- Closes the top of a robot's tower frame, and holds its skins, its snap-on cap and a camera.
- Datum: underside, at the robot's middle; front is −y.
- Four frame profiles end here, M5 at (±183.5, 30), (±181, 148), (±184.5, −164) and (±184.5, −136).
- Skins: M4 from above at (±85, −226) and (±192, −120, 10 and 130).
- Cap: six hooks, 30 wide, at x = ±172, y = −100, 45 and 122, which catch outward under the plate. Beside them six fins, 30 long, stand on the plate at x = ±152.
- Camera: M3 at (±42, −216.6), z = −10.7, facing forward and 29 degrees down.
- A screen's housing, 100 × 60 at (0, −32), comes down to z = 2; its cable rises at x = 150.
- Room: 3 mm inside a 420 × 490 body with 80 mm corners; doors run behind y = 184.
- Load: 80 N sideways. 3,000 a year.

Everything meets in one plane except the camera, so this is one 2 mm aluminium sheet, laser cut and bent at the front only.

It follows the body 6 mm inside its outline, 3 mm clear of the skins, and stops at y = 177.5, ahead of the doors. It ties the four profiles into a frame, so a push on one side wall reaches all of them.

A window of 290 × 300 mm gives the screen's housing and the cables their room and saves 0.47 kg. A notch at its side passes the screen cable. The wide rim that is left carries the frame's and skins' screws and the cap's fins.

The front tongue bends down to the camera's angle. Being part of the plate, it holds the camera to the frame with no joint between.

The hooks get slots of 4 × 31 mm. Skin and camera screws come from outside, so their threads are pressed-in nuts.

The model, in build123d:

```python
"""Top plate."""

import functools
import math
from build123d import *

X = Vector(1, 0, 0)
Z = Vector(0, 0, 1)
BOTH = (-1, 1)
CUT = Mode.SUBTRACT
ON_BASE = (Align.CENTER, Align.CENTER, Align.MIN)
CLEAR = {3: 3.4, 4: 4.5, 5: 5.5, 6: 6.6, 8: 9}  # ISO 273 clearance holes
CLINCH = {3: 4.2, 4: 5.4, 5: 6.4}  # holes for self-clinching nuts and standoffs
WIDTH, LENGTH, HEIGHT = 420, 490, 975
CORNER_R = 80
CROWN = 5
END_Y = LENGTH / 2
CORNER_X, CORNER_Y = WIDTH / 2 - CROWN - CORNER_R, END_Y - CORNER_R
RECESS_Z = (305, 951)
RECESS_FLOOR_Z = (318, 926)
RECESS_DEPTH = (3, 14)
FRONT_TAB_XS, SIDE_TAB_YS = (-85, 85), (-120, 10, 130)
FRONT_TAB = 226
SIDE_TAB = 192
SCREEN_Y = -32
HOOK_X = 172
HOOK_YS = (-100, 45, 122)
HOOK_W = 30
POST_X = 181
WEB = 5
TRACK_Y = 165
TRACK_W = 20
TRACK_WALL = 2.5
POST_PORTS = [(2.5, 30), (0, 148)]
SHEET = 2
UPRIGHT = (12, 40)
UPRIGHT_Y = -150
FRAME_X = POST_X - WEB / 2
UPRIGHT_X, UPRIGHT_PORT = FRAME_X + UPRIGHT[0] / 2, 14
TOP_PLATE_Z, TOP_INSET, TOP_WINDOW = 952, 6, (0, -35, 290, 300)
FRAME_PORTS = [(s * x, y) for s in BOTH for x, y in [(POST_X + u, y) for u, y in POST_PORTS] + [(UPRIGHT_X, UPRIGHT_Y + k * UPRIGHT_PORT) for k in BOTH]]
CAMERA_BACK, CAMERA_EAR = 20, (42, -8)


def block(x0, x1, y0, y1, z0, z1, mode=Mode.ADD):
    with Locations(((x0 + x1) / 2, (y0 + y1) / 2, (z0 + z1) / 2)):
        Box(abs(x1 - x0), abs(y1 - y0), abs(z1 - z0), mode=mode)


def rods(points, way, d, length, mode=Mode.ADD):
    with Locations(*[Plane(Vector(p), z_dir=way).location for p in points]):
        Cylinder(d / 2, length, align=ON_BASE, mode=mode)


def holes(points, way, d, depth):
    rods(points, way, d, depth, CUT)


def folded(plane, line, t, r):
    """Section of a wall t thick along a middle line, with inside radius r at each bend."""
    line = [Vector(p) for p in line]
    ways = [(b - a).normalized() for a, b in zip(line, line[1:])]
    pairs = list(zip(ways[:1] + ways, ways + ways[-1:]))
    mitres = [Z.cross(a + b) * (t / 2 / (1 + a.dot(b))) for a, b in pairs]
    with BuildSketch() as section:
        Polygon(*[p - m for p, m in zip(line, mitres)], *[p + m for p, m in zip(line, mitres)][::-1], align=None)
        for p, m, (a, b) in list(zip(line, mitres, pairs))[1:-1]:
            for side in BOTH:
                fillet(section.vertices().sort_by_distance(p + m * side)[0], r if a.cross(b).Z * side > 0 else r + t)
    return plane * section.sketch


@functools.cache
def outline(inset, z, draft=0):
    """The body in plan: flat ends, crowned sides and round corners. With draft, the sides leave the middle at that angle."""
    r, lean = CORNER_R - inset, 2 * math.atan(CROWN / CORNER_Y) - math.radians(draft)
    x, y = CORNER_X + r * math.cos(lean), CORNER_Y + r * math.sin(lean)
    knee = (x + y * math.tan(lean) - WIDTH / 2 + inset) / (math.tan(lean) - math.tan(math.radians(draft)))  # where a side's end tangents meet
    with BuildSketch(Plane.XY.offset(z)) as plan:
        with BuildLine():
            for s in BOTH:
                middle = (s * (WIDTH / 2 - inset), 0)
                if draft:
                    for end in BOTH:
                        Bezier(middle, (middle[0] - s * knee * math.tan(math.radians(draft)), end * knee), (s * x, end * y))
                else:
                    ThreePointArc((s * x, -s * y), middle, (s * x, s * y))
                RadiusArc((s * x, s * y), (s * CORNER_X, s * (END_Y - inset)), -r)
                Line((s * CORNER_X, s * (END_Y - inset)), (-s * CORNER_X, s * (END_Y - inset)))
                RadiusArc((-s * CORNER_X, s * (END_Y - inset)), (-s * x, s * y), -r)
        make_face()
    return plan.sketch


def body(inset, z0, z1, mode=Mode.ADD, draft=0):
    return extrude(outline(inset, z0, draft), z1 - z0, dir=Z, mode=mode)


def keep_y(y0, y1):
    block(-WIDTH, WIDTH, y0, y1, -1, HEIGHT + 1, Mode.INTERSECT)


def windows(z, depth, *openings):
    with BuildSketch(Plane.XY.offset(z)) as cut:
        for x, y, w, h in openings:
            with Locations((x, y)):
                RectangleRounded(w, h, min(w, h) / 4 if min(w, h) < 40 else 10)
    extrude(cut.sketch, depth, mode=CUT)


def level(points, z):
    return [(x, y, z) for x, y in points]


BROW_WAY = Vector(0, RECESS_FLOOR_Z[1] - RECESS_Z[1], -RECESS_DEPTH[1]).normalized()  # the way the camera looks, forward and down
BROW = Plane((0, -END_Y + RECESS_DEPTH[1] / 2, (RECESS_Z[1] + RECESS_FLOOR_Z[1]) / 2), X, BROW_WAY)
CAMERA_SEAT = BROW.offset(-CAMERA_BACK)
TAB_SCREWS = [(x, -FRONT_TAB) for x in FRONT_TAB_XS] + [(s * SIDE_TAB, y) for s in BOTH for y in SIDE_TAB_YS]
CAMERA_SCREWS = [(s * CAMERA_EAR[0], CAMERA_EAR[1]) for s in BOTH]

t, middle = SHEET, CAMERA_SEAT.offset(-SHEET / 2)
tip = middle.from_local_coords((0, CAMERA_EAR[1] - 5, 0)) - Z * TOP_PLATE_Z
knee = tip + middle.y_dir * ((t / 2 - tip.Z) / middle.y_dir.Z)
with BuildPart() as plate:
    body(TOP_INSET, 0, t)
    keep_y(-LENGTH, TRACK_Y + TRACK_W / 2 + TRACK_WALL)
    block(-CAMERA_EAR[0] - 10, CAMERA_EAR[0] + 10, -LENGTH, knee.Y + 10, 0, t, CUT)
    extrude(folded(Plane.YZ, [(tip.Y, tip.Z), (knee.Y, t / 2), (knee.Y + 15, t / 2)], t, t), CAMERA_EAR[0] + 6, both=True)  # the depth camera's bracket
    holes([CAMERA_SEAT.from_local_coords(at) - Z * TOP_PLATE_Z for at in CAMERA_SCREWS], -BROW_WAY, CLINCH[3], t)
    windows(0, t, TOP_WINDOW, (146, SCREEN_Y, 40, 40))  # the notch passes the display cable
    holes(level(FRAME_PORTS, 0), Z, CLEAR[5], t)
    holes(level(TAB_SCREWS, 0), Z, CLINCH[4], t)
    with Locations(*[(s * (HOOK_X - 2), y, 0) for s in BOTH for y in HOOK_YS]):
        Box(4, HOOK_W + 1, 2 * t, mode=CUT)

result = plate.part
```
